Inside a slide's carriage a steel dust band, 16 mm wide and 0.15 mm thick, is lifted over a roller; this part guides it back down onto the barrel just before it leaves the carriage. Heights are from the top of the lowered band. The band comes down in a curve of 75 mm radius and lies flat 3 mm inside the table's end, pushing up with less than 1 N. Under the table there is a channel 18 mm wide and 4.8 mm high. Outside the table's end, a cover and the rubber scraper in it leave a T-shaped pocket 1.5 mm deep: its stem is 17.2 mm wide, and its head 22.2 mm wide from height 2.85 to 4.75. The carriage runs at up to 1 m/s, with grease and some dust. Production is 6,000 a year.

The band slides under this part at up to 1 m/s with hardly any force, so acetal is enough and will not scratch the steel. It is injection moulded.

A 1.5 mm T-shaped flange fills the pocket's depth and is trapped there without a screw. Its 17 mm stem centres it with 0.1 mm on each side.

From the flange a shoe, also 17 mm wide, reaches 5 mm in under the table. That carries it past the point where the band becomes flat, 3 mm in. The shoe runs 0.3 mm above the lowered band, so it touches only a band that has not settled. A 0.8 mm chamfer on its inner lower edge leads the descending band under.

The head is 20.8 mm wide and leaves 0.7 mm at each end of the pocket. The gate is on the end of one ear, where its stub has room and cannot touch the band.

The part in build123d (millimetres):

```python
"""Band presser. y = 0 lies on the table's end; the shoe reaches in under the table. The top of the lowered band lies at z = 47.15. Its stem centres it, and its gate lies on the free end of an ear."""

from build123d import *

draft = 1
barrel_top = 47
band_t = 0.15
band_top = barrel_top + band_t
tee_stem_w, tee_head_w, tee_z0, tee_z1, tee_t = 17, 22, 50, 51.8, 1.5  # scraper and presser
shoe_length, shoe_z0, shoe_z1 = 5, band_top + 0.3, 49.8
gate_room = 0.6  # by which the presser's ears are shorter than the scraper's, to clear its gate
Y = Vector(0, 1, 0)


def across(y):
    """The plane of a cross-section at y: x to the right, z up; it faces -y."""
    return Plane.XZ.offset(-y)


def window(a0, a1, b0, b1, mode=Mode.ADD, radius=0):
    """A rectangle between two pairs of edges, in the open sketch."""
    with Locations(((a0 + a1) / 2, (b0 + b1) / 2)):
        if radius:
            RectangleRounded(abs(a1 - a0), abs(b1 - b0), radius, mode=mode)
        else:
            Rectangle(abs(a1 - a0), abs(b1 - b0), mode=mode)


def tee(bottom, top, play=0, head_w=tee_head_w):
    """The outline by which scraper and presser hang in the end cover."""
    with BuildSketch() as outline:
        window(-tee_stem_w / 2 - play, tee_stem_w / 2 + play, bottom, top)
        window(-head_w / 2 - play, head_w / 2 + play, tee_z0, top)
    return outline.sketch


flange = tee(shoe_z0, tee_z1, head_w=tee_head_w - 2 * gate_room)
with BuildPart() as presser:
    extrude(across(0) * flange, tee_t, dir=Y)
    with BuildSketch(across(0)):
        window(-tee_stem_w / 2, tee_stem_w / 2, shoe_z0, shoe_z1)
    extrude(amount=shoe_length, taper=draft)
    chamfer(presser.edges().filter_by(Axis.X).group_by(Axis.Y)[0].sort_by(Axis.Z)[0], 0.8)

result = presser.part
```
